The tilt cylinder of a welding positioner pulls on a pair of ribs under the head plate. Design the rib; we need 160 a year.

Origin at the tilt axis, x forward, z toward the table. The head plate's underside is at z 15. The cylinder's 40 mm pin must sit at x 150, z −23, and a 60 mm round boss, 38 mm long, is added round it on the inner face; it carries the pin up to 2 mm from the cylinder's eye. Each rib takes half of 111 kN pushing or 89 kN pulling, and as the head tilts forward the force turns from nearly along the plate, through square to it, until it lies at 27 degrees to the plate, where a push points to the rear and a pull forward.

A 20 mm front plate, outer face at x 250, reaches from z 15 down to −81 and covers the rib's front. Below it a sheet cover bends round a 55 mm radius and runs back at 17 degrees; two M6 screws, 12 and 56 mm behind the bend, hold it to the rib. A small keeper that locks the pin has two M6 screws, 30 mm apart, on a line 41 mm below the pin.

The force acts 38 mm below the plate, so the rib needs a long root. From x 64 to 230 the rib has 166 mm on the head plate. With 20 mm of S355, 55.7 kN along the plate gives 17 MPa in shear, and its 2.1 kNm adds 23 MPa of bending; square to the plate, the same root has 17 MPa. The sideways offset weighs more: the boss takes the force in up to 48 mm from the middle of the rib's thickness, which makes up to 2.67 kNm. Square to the plate this bends the root sideways with 242 MPa, 258 in all; along the plate it twists the root with 131 MPa in shear, 148 in all. S355 of 20 mm yields at 345 MPa, or 199 in shear, so the root holds with about 1.3 in hand, and a little more for what the pin and the front plate take.

I cut the outline by laser. The front edge steps back 20 mm for the front plate, which is welded against it and ties the rib sideways. Below the step the edge comes forward again and follows the cover's chin and slope, so the sheet lies flat on it.

The pin's 40 mm bore is finished together with the boss and the opposite rib after welding; separate bores would add play at the table. The keeper's M6 holes go right through. The cover's two M6 holes are blind, in the lower edge, with 7 mm of steel on each side.

CAD program (FreeCAD, mm):

```python
"""Head rib, drawn flat: Y is the brief's z, and Z runs through the rib's thickness."""

import FreeCAD as App
import Part
from FreeCAD import Vector
from math import acos, atan2, cos, degrees, hypot, radians, sin, tan

LUG_T = 20
EYE_PIN_D = 40
KEEPER_AT = 41
KEEPER_PITCH = 30
HEAD_KEEPER = -90
LEAD_IN = 1
HEAD_FRONT = 250
HEAD_TOP = 45
HEAD_PLATE_T = 30
HEAD_UNDER = HEAD_TOP - HEAD_PLATE_T
HEAD_CHIN, HEAD_CHIN_R, HEAD_BELLY_R = -122, 55, 190
FRONT_T = 20  # a web from each rib to its side; between the ribs the head is open, for the tilt cylinder
RIB_REAR, CRANK = 64, (150, -23)  # the lever is still 47 at the rear end of the tilt, and 48 at the front end
BELLY_SCREWS = (12, 56)
BELLY_LENGTH = 70
TAP_DEPTH, TAP_DRILL_DEPTH = 14, 18  # blind M6 holes


def polar(r, angle, centre=(0, 0)):
    return (centre[0] + r * cos(radians(angle)), centre[1] + r * sin(radians(angle)))


def bearing(a, b):
    """Direction from a to b, in degrees."""
    return degrees(atan2(b[1] - a[1], b[0] - a[0]))


def apart(a, b):
    return hypot(b[0] - a[0], b[1] - a[1])


def touch(point, centre, r, side):
    """Where a line from the point touches the circle."""
    return polar(r, bearing(centre, point) + side * degrees(acos(r / apart(centre, point))), centre)


def keeper_holes(pin, turn):
    return [polar(side * KEEPER_PITCH / 2, turn + 90, polar(KEEPER_AT, turn, pin)) for side in (-1, 1)]


HEAD_KEEPER_HOLES = keeper_holes(CRANK, HEAD_KEEPER)
BELLY_START = touch((HEAD_FRONT, HEAD_CHIN), (0, 0), HEAD_BELLY_R, -1)
BELLY_SLOPE = bearing(BELLY_START, (HEAD_FRONT, HEAD_CHIN))
CHIN_RUN = HEAD_CHIN_R * tan(radians(90 - BELLY_SLOPE) / 2)
CHIN_CENTRE = (HEAD_FRONT - HEAD_CHIN_R, HEAD_CHIN + CHIN_RUN)
CHIN_END = polar(HEAD_CHIN_R, BELLY_SLOPE - 90, CHIN_CENTRE)
BELLY_HOLES = [polar(-back, BELLY_SLOPE, CHIN_END) for back in BELLY_SCREWS]


def seat(d, z0, z1):
    """The room of a bored seat with a lead-in at both ends."""
    r = d / 2
    bore = Part.makeCylinder(r, z1 - z0 - 2 * LEAD_IN, Vector(0, 0, z0 + LEAD_IN))
    low = Part.makeCone(r + LEAD_IN, r, LEAD_IN, Vector(0, 0, z0))
    high = Part.makeCone(r, r + LEAD_IN, LEAD_IN, Vector(0, 0, z1 - LEAD_IN))
    return bore.multiFuse([low, high])


def blind_m6():
    """The room of a blind M6 hole, down from z = 0."""
    down = Vector(0, 0, -1)
    thread = Part.makeCylinder(6 / 2, TAP_DEPTH, Vector(0, 0, 0), down)
    drill = Part.makeCylinder(5 / 2, TAP_DRILL_DEPTH - TAP_DEPTH, Vector(0, 0, -TAP_DEPTH), down)
    tip = Part.makeCone(5 / 2, 0, 1.5, Vector(0, 0, -TAP_DRILL_DEPTH), down)
    return thread.multiFuse([drill, tip])


def in_edge(points, outward, t):
    """Places in the edge of a plate, whose Z points out of it."""
    turn = App.Rotation(Vector(0, 0, 1), Vector(*polar(1, outward), 0))
    return [App.Placement(Vector(*p, t / 2), turn) for p in points]


def rib_outline():
    front = HEAD_FRONT - FRONT_T
    heel = polar(-BELLY_LENGTH, BELLY_SLOPE, CHIN_END)
    points = [(HEAD_FRONT, CHIN_CENTRE[1]), (front, CHIN_CENTRE[1]), (front, HEAD_UNDER), (RIB_REAR, HEAD_UNDER), (RIB_REAR, -60), heel, CHIN_END]
    corners = [Vector(x, y, 0) for x, y in points]
    chin_middle = Vector(*polar(HEAD_CHIN_R, (BELLY_SLOPE - 90) / 2, CHIN_CENTRE), 0)
    chin = Part.Arc(corners[-1], chin_middle, corners[0]).toShape()
    return Part.Face(Part.Wire(Part.makePolygon(corners).Edges + [chin]))


rib = rib_outline().extrude(Vector(0, 0, LUG_T))
rib = rib.cut(seat(EYE_PIN_D, 0, LUG_T).translated(Vector(*CRANK, 0)))
for x, y in HEAD_KEEPER_HOLES:
    rib = rib.cut(Part.makeCylinder(6 / 2, LUG_T + 2, Vector(x, y, -1)))
for place in in_edge(BELLY_HOLES, BELLY_SLOPE - 90, LUG_T):
    rib = rib.cut(blind_m6().transformed(place.toMatrix()))

result = rib
Part.show(result)
```
